Up to seven cables, 2.5 to 3.5 mm thick, run round the batteries of a drone, and this part holds them under a flat metal ring. The ring is 24.7 mm wide there and reached only from below and from its inner edge; the middle of the bundle lies 9.3 mm under it and 12 mm from that inner edge. Cables are laid in one at a time and must stay put in vibration without chafing, from -20 °C to somewhat over 50 °C, and 480 pieces are needed a year.

Seven 3.5 mm cables, six round one, need about 11 mm, so the eye has a 13 mm bore and leaves them loose. Its wall is 1.6 mm, thin enough to spring.

The mouth is narrower than the thinnest cable, so that each is pushed through singly and then held back. Powder printing strays by some 0.3 mm, so a mouth of 2.4 mm, only 0.1 mm under a 2.5 mm cable, may let such a cable slip out. The mouth is therefore 1.8 mm wide, and at most 2.1 mm as printed; the wall still springs open for a 3.5 mm cable, at under 3% strain. It points down and toward the ring's inner edge, where the fitter's fingers come from.

Above the eye the body is a plain block up to the ring. That gives a bond face of 16 x 10 mm, enough for a few light cables, and needs no hole in the ring. At 16 mm wide it stays within the 24.7 mm ring.

PA12 is tough in the cold and kind to insulation where it is smooth. But on sharp edges and on the grain of a print, loose cables chafe in vibration: so the edges of the bore and the mouth are rounded to at least 0.5 mm, and the printed pieces are tumbled smooth. Printing from powder suits 480 small pieces a year and saves the cost of a mould, though one that opens along the cables would need no slide for the skewed mouth.

The part in OpenSCAD (millimetres):

```openscad
/*
Harness clip. An open eye under the flat ring, here called the bulkhead; the cables are pushed through its mouth one by one.

The origin is the middle of the bundle; z runs along the cables, y up to the ring and x away from the ring's inner edge.
BULKHEAD_Z (the ring's top) and CLIP_Z (the middle of the bundle) are heights above one level in the drone.
*/

$fn = 96;

BULKHEAD_Z = 28;
BULKHEAD_T = 1.2;
CLIP_Z = 17.5;
CLIP_BORE = 13;
CLIP_WALL = 1.6;
CLIP_W = 10;
CLIP_MOUTH = 1.8;  // holds back a 2.5 mm cable, even if the print strays by 0.3
CLIP_EDGE = 0.5;  // rounding, so that loose cables don't chafe; the print is tumbled smooth as well

outer = CLIP_BORE / 2 + CLIP_WALL;
top = BULKHEAD_Z - BULKHEAD_T - CLIP_Z;
corner = CLIP_EDGE + 0.1;  // the mouth's corners, a little rounder, so that the edge rounding can follow them
eps = 0.01;

// centres of the mouth's corners, with the mouth along +x
corner_y = CLIP_MOUTH / 2 + corner;
corner_in = [sqrt(pow(CLIP_BORE / 2 + corner, 2) - pow(corner_y, 2)), corner_y];
corner_out = [sqrt(pow(outer - corner, 2) - pow(corner_y, 2)), corner_y];

module rounded_section(width) {
    offset(r = CLIP_EDGE, $fn = 32)
        offset(delta = -CLIP_EDGE)
            square([width, CLIP_W], center = true);
}

module rounded_disc(r) {
    rotate_extrude()
        intersection() {
            rounded_section(2 * r);
            translate([0, -CLIP_W / 2]) square([r, CLIP_W]);
        }
}

// flares at both ends, which rounds the edges of the bore
module bore() {
    rotate_extrude()
        difference() {
            translate([0, -CLIP_W / 2 - eps])
                square([CLIP_BORE / 2 + CLIP_EDGE, CLIP_W + 2 * eps]);
            translate([CLIP_BORE / 2 + outer, 0])
                rounded_section(2 * outer);
        }
}

// opens the eye as far as the centres of the mouth's corners
module mouth_gap() {
    linear_extrude(CLIP_W + 2, center = true)
        polygon([
            [0, 0],
            [corner_in.x, -corner_in.y],
            [corner_out.x, -corner_out.y],
            [2 * corner_out.x, -2 * corner_out.y],
            2 * corner_out,
            corner_out,
            corner_in
        ]);
}

module lip() {
    hull() {
        translate(corner_in) rounded_disc(corner);
        translate(corner_out) rounded_disc(corner);
    }
}

module clip() {
    difference() {
        // the rounding runs on round both ends, up to the bond face
        hull() {
            rounded_disc(outer);
            translate([0, top + 1, 0]) rounded_disc(outer);
        }
        translate([-outer - 1, top, -CLIP_W / 2 - 1])
            cube([2 * outer + 2, outer + 2, CLIP_W + 2]);
        bore();
        rotate([0, 0, 215]) mouth_gap();
    }
    rotate([0, 0, 215]) {
        lip();
        mirror([0, 1, 0]) lip();
    }
}

clip();
```
